- The thumb or finger piece of a zoom switch in the side of a gimbal's handle. It moves 1.5 mm either way along the handle; the switch springs it back.
- Datum: the top of the switch body, outward.
- Switch lever: 1.5 mm square, standing 3.0 high.
- Circuit board that carries the switch: its face runs along the handle, 1.9 to one side of the lever's middle, and its edge stands 1.5 above the datum.
- Handle wall: a slot 4.3 mm wide and 7.3 long, its corners rounded to 0.5, centred on the lever. The curved outer skin lies 5.7 to 6.8 above the datum.
- It is fitted last, from outside, when the handle is already closed. Nobody can reach behind the wall.
- The slot should stay covered at both ends of the travel.
- It may stand up to 10 above the datum.
- Finger force: allow 5 N. Skin contact, dry use.
- Yearly need: 100,000.

Since it goes on blind from outside, the slider simply pushes onto the lever. Its socket is 1.7 mm square and 2.85 deep, with a small rib in the middle of each side. The ribs leave 1.41 mm for the 1.5 lever, so they crush and grip, and the mould needs no finer tolerance than that.

The stem is 3.7 mm square, which leaves 0.3 to the slot on each side, also at the ends of travel. It stops 0.15 short of the switch body, and its tip passes the face of the circuit board by 0.1.

The outer plate is 5.4 x 10.6 mm. Moved 1.5 mm, its trailing end still covers the middle of the slot's end by 0.15. Its corners are rounded to only 1.0, which covers the slot's own corners by 0.15 too; a radius of 2.4 would leave them open by 0.3. Its underside lies 6.9 above the switch, just off the highest part of the skin. A small nub, 4 x 2.4 mm, gives the finger something to push and tops out at 9.1.

ABS is moulded in colour and is tough enough for the crush ribs. The parting line runs round the plate.

The part in build123d (millimetres):

```python
"""Zoom slider. Built along z, out of the handle's right side, with y along the handle.

z = 0 is the middle of the handle; the datum, the top of the switch body, is at z = 11.5.
"""

import math
from build123d import *

CUT = Mode.SUBTRACT
PLAY = 0.1  # between mouldings
CRUSH = 0.09  # across moulded crush ribs
ZOOM_STEM = 3.7
ZOOM_BODY = (7.9, 11.5)


def patch(x0, x1, y0, y1, radius=0):
    with BuildSketch() as flat, Locations(((x0 + x1) / 2, (y0 + y1) / 2)):
        RectangleRounded(abs(x1 - x0), abs(y1 - y0), radius) if radius else Rectangle(abs(x1 - x0), abs(y1 - y0))
    return flat.sketch


def pad(width, height, radius=0, at=(0, 0)):
    return patch(at[0] - width / 2, at[0] + width / 2, at[1] - height / 2, at[1] + height / 2, radius)


def prism(sketch, z0, z1, taper=0):
    """The sketch from z0 to z1; with a taper it narrows toward z1."""
    way = (0, 0, math.copysign(1, z1 - z0))
    with BuildPart() as solid:
        extrude(Pos(0, 0, z0) * sketch.face(), abs(z1 - z0), dir=way)
        if taper:
            draft([f for f in solid.faces() if abs(f.normal_at().Z) < 0.5], Plane((0, 0, z0), z_dir=way), taper)
    return solid.part


def ribbed_socket(side, mouth, floor):
    """For a square lever, with a crush rib in the middle of each side."""
    with BuildSketch() as socket:
        Rectangle(side + 2 * PLAY, side + 2 * PLAY)
        with PolarLocations((side - CRUSH + 1) / 2, 4):
            Rectangle(1, side / 3, mode=CUT)
    return prism(socket.sketch, mouth, floor)


ZOOM_LEVER, ZOOM_SQUARE, ZOOM_SEAT = (ZOOM_BODY[1] + 0.15, 14.5), 1.5, 18.4

seat = ZOOM_SEAT
with BuildPart() as slider:
    add(prism(pad(5.4, 10.6, 1), seat, seat + 1.3, 3))  # a corner radius over 1.6 would bare the slot's corners
    add(prism(pad(4, 2.4, 1), seat + 1, seat + 2.2, 10))
    add(prism(pad(ZOOM_STEM, ZOOM_STEM, 0.4), seat, ZOOM_LEVER[0], 0.6))
    add(ribbed_socket(ZOOM_SQUARE, *ZOOM_LEVER), mode=CUT)

result = slider.part
```
